The front end of a welding robot's forearm. It carries the wrist's tilt joint and two motors.

Datum: where the tilt axis crosses the forearm's axis.
- Forearm tube: 100 mm outside, bored 92 mm, 51 mm deep; it ends 500 mm behind. Six M5 screws 15 mm from that end and four 8 mm taper pins 35 mm from it hold the joint.
- Tilt reducer: 64 mm body, twelve M3 on a 74 mm circle, seated 76 mm to one side.
- Two motors across the arm, 353 and 420 mm behind and 28 mm below: 60 mm square, 108 long, and 42 mm square, 125 long. They are fitted from the reducer's side, their faces 104 mm out. Each hangs on a 4 mm plate with three M4 screws, slotted to tension its belt. Belts run outside that plane to the tilt axis, under a separate cover with eight M4 screws.
- A 24 mm torch cable comes through the tube, passes over the motors and bends freely with the wrist, which tilts ±130°. Over the larger motor it wears a 30 mm sleeve and runs through a plastic liner, which is bonded into this part's bore and has a passage 31 mm high.
- 12 kg at the tool: about 120 N m at the tube at rest, up to 360 N m in hard starts and stops.
- 100 a year.

The cable needs the middle free, so the wrist hangs on one cheek, and the body behind carries tube and motors. Hollow belly, cheek and blend in one piece suit a sand casting. A356 is light and casts well, and the volume pays for a pattern but not for a die.

A 78 mm bore runs through. The larger motor's top lies 2 mm above the axis, which leaves 37 mm over it for the liner, and 31 mm inside that for the cable in its 30 mm sleeve. The bore has no room to spare. The bore opens 308 mm behind the tilt axis, so the cable has that length to bend in.

The spigot is 50 mm long and 7 mm thick. Even 360 N m gives only about 11 N/mm² through the pin holes, so casting sets the wall, not load. One window of 126 × 66 mm takes both motors from the cheek's side.

The cheek is milled to 28 mm between reducer seat and belt face, with an 18 mm deep pocket to save weight. The holes for the tube's pins are pilots, reamed with the tube in place.

The part in CadQuery (millimetres):

```python
"""Wrist housing."""

import math
import cadquery as cq

PITCH = {3: 0.5, 4: 0.7}
STOCK = 3
LEAD_IN = 0.8  # chamfer at the mouth of a seat
SLIP = 0.04  # play of a pilot in its seat
GAUGE_D, GAUGE_DEPTH = 3.5, 4  # holes for the mastering gauge
FOREARM_L = 1145
J5_GEAR = dict(pcd=74, body=64)
BELT_PITCH = 3
J5_BELT = (276, 40, 40, 9)
J6_BELT = (316, 50, 20, 9)
FOREARM_D = 100
FOREARM_TUBE = (325, 645)
SPIGOT_D, SPIGOT_L, TUBE_SCREW_IN, TUBE_DOWEL_IN = 92, 50, 15, 35  # the tube's ends are bored to fit
WRIST_BACK, MOUTH_X = FOREARM_TUBE[1] - FOREARM_L, -308
CHEEK_IN = -76
CHEEK_OUT = -104
WRIST_MOTOR_Z = -28
CHEEK = [(0, 0, 50), (-310, 2, 40), (-456, 10, 24), (-454, -40, 24), (-330, -40, 30)]
CHEEK_SCREWS = ((-60, 40), (-60, -46), (-190, 37), (-190, -53), (-300, 34), (-300, -59), (-465, 21), (-463, -52))
BELLY_ROWS = [
    (WRIST_BACK - SPIGOT_L - STOCK, -50, 50, -50, 50, (2, 2), 0), (-505, -50, 50, -51, 50, (2, 2), 0), (-475, -62, 51, -59, 50, (2, 3), 0),
    (-445, -84, 52, -67, 50, (2, 5), 0), (-400, -90, 52, -70, 50, (2, 6), 0), (-345, -90, 52, -70, 50, (2, 6), 0), (MOUTH_X, -88, 50, -68, 49, (2, 6), 0)]
MOTOR_WINDOW = (-444, -318, -61, 5)
WRIST_BORE = 78


def tapped(places, m, depth):
    """Blind threads, with the tap drill's run-out under them."""
    core = round(m - PITCH[m] + 0.01, 1)
    return places.cboreHole(core, m, depth, depth + 2 * PITCH[m])


def lobes(plane, circles):
    """The outline that a belt would take round circles (x, y, radius), counted anticlockwise."""
    on = lambda c, a: (c[0] + c[2] * math.cos(a), c[1] + c[2] * math.sin(a))
    pairs = list(zip(circles, circles[1:] + circles[:1]))
    normals = [math.atan2(b[1] - a[1], b[0] - a[0]) - math.acos((a[2] - b[2]) / math.dist(a[:2], b[:2])) for a, b in pairs]
    path = plane.moveTo(*on(circles[0], normals[-1]))
    for (a, b), before, after in zip(pairs, normals[-1:] + normals, normals):
        path = path.threePointArc(on(a, before + (after - before) % math.tau / 2), on(a, after)).lineTo(*on(b, after))
    return path.close()


def section(x, y0, y1, z0, z1, n, mid, slope):
    """The outline across X at x: y0 to y1 wide at height mid, z0 to z1 high. n, (above, below): 2 an ellipse, 3 full, 6 nearly square. Both halves lean in from mid by slope, the draft."""
    y, half, edges = (y0 + y1) / 2, (y1 - y0) / 2, []
    for high, power in zip((z1 - mid, z0 - mid), n):
        lean = min(slope * abs(high), 0.6 * half)
        turns = [k * math.pi / 400 for k in range(401)]
        rise = [abs(math.sin(t)) ** (2 / power) if 0 < k < 400 else 0 for k, t in enumerate(turns)]
        fine = [cq.Vector(x, y + (half - lean * r) * math.copysign(abs(math.cos(t)) ** (2 / power), math.cos(t)), mid + high * r) for t, r in zip(turns, rise)]
        run = [0]
        for a, b in zip(fine, fine[1:]):
            run.append(run[-1] + (b - a).Length)
        points, i = [fine[0]], 0
        for k in range(1, 12):
            s = run[-1] * k / 12
            while run[i + 1] <= s:
                i += 1
            points.append(fine[i] + (fine[i + 1] - fine[i]) * ((s - run[i]) / (run[i + 1] - run[i])))
        points.append(fine[-1])
        ways = [cq.Vector(0, -lean, way * high).normalized() * (run[-1] / 12) for way in (1, -1)]
        edges.append(cq.Edge.makeSpline(points, tangents=ways, parameters=[float(k) for k in range(13)], scale=False))
    return cq.Wire.assembleEdges(edges)


def even(rows):
    """Rows at even steps, on curves that pass through the given ones and never overshoot them: a loft through uneven sections bulges."""
    flat = [(*r[:5], *(r[5] if isinstance(r[5], tuple) else (r[5], r[5])), r[6]) for r in rows]
    steps = [math.hypot(b[0] - a[0], max(abs(v - u) for u, v in zip(a[1:5], b[1:5]))) for a, b in zip(flat, flat[1:])]
    rates = [[(v - u) / h for u, v in zip(a, b)] for a, b, h in zip(flat, flat[1:], steps)]
    slopes = [rates[0], *([2 * p * q / (p + q) if p * q > 0 else 0 for p, q in zip(a, b)] for a, b in zip(rates, rates[1:])), rates[-1]]
    out, count = [], min(max(round(sum(steps) / 15), 20), 40)
    for i in range(count):
        s, k = i * sum(steps) / (count - 1), 0
        while k < len(steps) - 1 and s > steps[k]:
            s, k = s - steps[k], k + 1
        t, h = s / steps[k], steps[k]
        r = [(1 + 2 * t) * (1 - t) ** 2 * a + t * (1 - t) ** 2 * h * p + t * t * (3 - 2 * t) * b + t * t * (t - 1) * h * q for a, b, p, q in zip(flat[k], flat[k + 1], slopes[k], slopes[k + 1])]
        out.append((*r[:5], (r[5], r[6]), r[7]))
    return out


def body(rows, draft=1.5):
    """A smooth solid along X through rows (x, y0, y1, z0, z1, n, mid), cut square at its ends."""
    rows = even(rows)
    near = [(rows[max(k - 1, 0)], rows[min(k + 1, len(rows) - 1)]) for k in range(len(rows))]
    steep = [min(math.hypot(1, max(abs(b[1] - a[1]), abs(b[2] - a[2])) / (b[0] - a[0])), 4) for a, b in near]
    return cq.Solid.makeLoft([section(*r, math.tan(math.radians(draft)) * s) for r, s in zip(rows, steep)])


def pitch_radius(teeth):
    return teeth * BELT_PITCH / math.tau


def belt_span(belt):
    """The distance between the pulleys' axes."""
    big, small = pitch_radius(belt[1]), pitch_radius(belt[2])
    free = belt[0] * BELT_PITCH - math.pi * (big + small)
    return (free + math.sqrt(free ** 2 - 8 * (big - small) ** 2)) / 4


def round_tube(x, turns, d, depth):
    """Drills that reach depth into the tube's joint from its outside."""
    drill = cq.Workplane("XY", origin=(x, 0, FOREARM_D / 2 - depth)).circle(d / 2).extrude(depth)
    return [drill.rotate((0, 0, 0), (1, 0, 0), turn) for turn in turns]


WRIST_MOTORS = {kind: -math.sqrt(belt_span(belt) ** 2 - WRIST_MOTOR_Z ** 2) for kind, belt in (("J5", J5_BELT), ("J6", J6_BELT))}
PLATE_EARS = {"J5": ((-18, 43), (18, 43), (44, 0)), "J6": ((-14, 43), (14, 43), (-34, 0))}


def wrist_housing_core():
    x0, x1, z0, z1 = MOTOR_WINDOW
    back = WRIST_BACK - SPIGOT_L - STOCK
    bore = cq.Workplane("YZ", origin=(back, 0, 0)).circle(WRIST_BORE / 2).extrude(MOUTH_X + 25 - back)
    window = (
        cq.Workplane("XY", origin=(x0, CHEEK_OUT - 8, z0))
        .box(x1 - x0, 30 - (CHEEK_OUT - 8), z1 - z0, centered=False)
        .edges("|X and >Y and <Z").fillet(14)
    )
    # the floor rises with the belly, to keep its wall
    floor = (
        cq.Workplane("XZ", origin=(0, 40, 0))
        .polyline([(x0 - 1, z0 + 10), (x0 - 1, z0 - 1), (x0 + 48, z0 - 1)]).close()
        .extrude(50 - CHEEK_OUT)
    )
    return bore.union(window).cut(floor)


def wrist_housing_blank():
    """Parted on z = 0."""
    out = -CHEEK_OUT + STOCK
    blend = [(-400, -96, -40, -60, 24, 3, 0), (-310, -98, -36, -62, 26, 3, 0), (-270, -98, -58, -57, 24, 3, 0), (-210, -98, -70, -50, 22, 3, 0), (-150, -96, -80, -42, 18, 3, 0)]
    inner = CHEEK_IN + STOCK + 2
    cheek_draft = (
        cq.Workplane("YZ", origin=(-520, 0, 0))
        .polyline([(-out, -100), (CHEEK_IN + 1, -100), (CHEEK_IN + STOCK + 1, 0), (CHEEK_IN + 1, 100), (-out, 100), (-out - 2.8, 0)]).close()
        .extrude(600)
    )
    cheek = (
        lobes(cq.Workplane("XZ", origin=(0, inner, 0)), CHEEK)
        .extrude(out + 3 + inner)
        .faces(">Y").edges().fillet(8)
        .intersect(cheek_draft)
    )
    back, front = BELLY_ROWS[0][0] + 0.1, MOUTH_X - 0.1
    end_draft = (
        cq.Workplane("XZ")
        .polyline([(back, 0), (back + 2.5, -80), (front - 2.5, -80), (front, 0), (front - 2.5, 80), (back + 2.5, 80)]).close()
        .extrude(100, both=True)
    )
    return cq.Workplane(obj=body(BELLY_ROWS)).intersect(end_draft).union(cheek).union(body(blend))


def plate_bolts(kind):
    return [(WRIST_MOTORS[kind] + x, WRIST_MOTOR_Z + z) for x, z in PLATE_EARS[kind]]


housing = wrist_housing_blank().cut(wrist_housing_core())
housing = housing.cut(cq.Workplane("XY", origin=(-520, CHEEK_OUT - 20, -110)).box(600, 20, 220, centered=False))

seat = J5_GEAR["body"] / 2 + SLIP / 2
housing = housing.cut(
    cq.Workplane("XY", origin=(0, CHEEK_IN, 0))
    .polyline([(0, 20), (53, 20), (53, 0), (seat + LEAD_IN, 0), (seat, -LEAD_IN), (seat, -30), (0, -30)]).close()
    .revolve(360, (0, 0, 0), (0, 1, 0))
)
gear_face = cq.Workplane("ZX", origin=(0, CHEEK_IN, 0))
housing = tapped(housing.copyWorkplane(gear_face).polarArray(J5_GEAR["pcd"] / 2, 0, 360, 12), 3, 11)

# lightening pocket
housing = housing.cut(lobes(cq.Workplane("XZ", origin=(0, CHEEK_OUT + 18, 0)), [(-90, -3, 22), (-260, -10, 28)]).extrude(18))
cheek_face = cq.Workplane("XZ", origin=(0, CHEEK_OUT, 0))
housing = tapped(housing.copyWorkplane(cheek_face).pushPoints([*CHEEK_SCREWS, *plate_bolts("J5"), *plate_bolts("J6")]), 4, 10)

spigot, end = SPIGOT_D / 2 - SLIP, WRIST_BACK - SPIGOT_L
housing = housing.cut(
    cq.Workplane("XY")
    .polyline([(end - 10, 0), (end - 10, 70), (WRIST_BACK, 70), (WRIST_BACK, spigot), (end + LEAD_IN, spigot), (end, spigot - LEAD_IN), (end, 0)]).close()
    .revolve(360, (0, 0, 0), (1, 0, 0))
)
for drill in round_tube(WRIST_BACK - TUBE_SCREW_IN, range(30, 360, 60), 5, 16) + round_tube(WRIST_BACK - TUBE_DOWEL_IN, range(45, 360, 90), 8, 16):
    housing = housing.cut(drill)

# a gauge with two pins drops into the holes on each side of a joint when the joint is at its zero
housing = housing.cut(
    cq.Workplane("XY", origin=(CHEEK[0][2], CHEEK_OUT + 12, 0))
    .polyline([(3, 0), (3, GAUGE_D / 2), (-GAUGE_DEPTH, GAUGE_D / 2), (-GAUGE_DEPTH - 0.3 * GAUGE_D, 0)]).close()
    .revolve(360, (0, 0, 0), (1, 0, 0))
)

result = housing
```
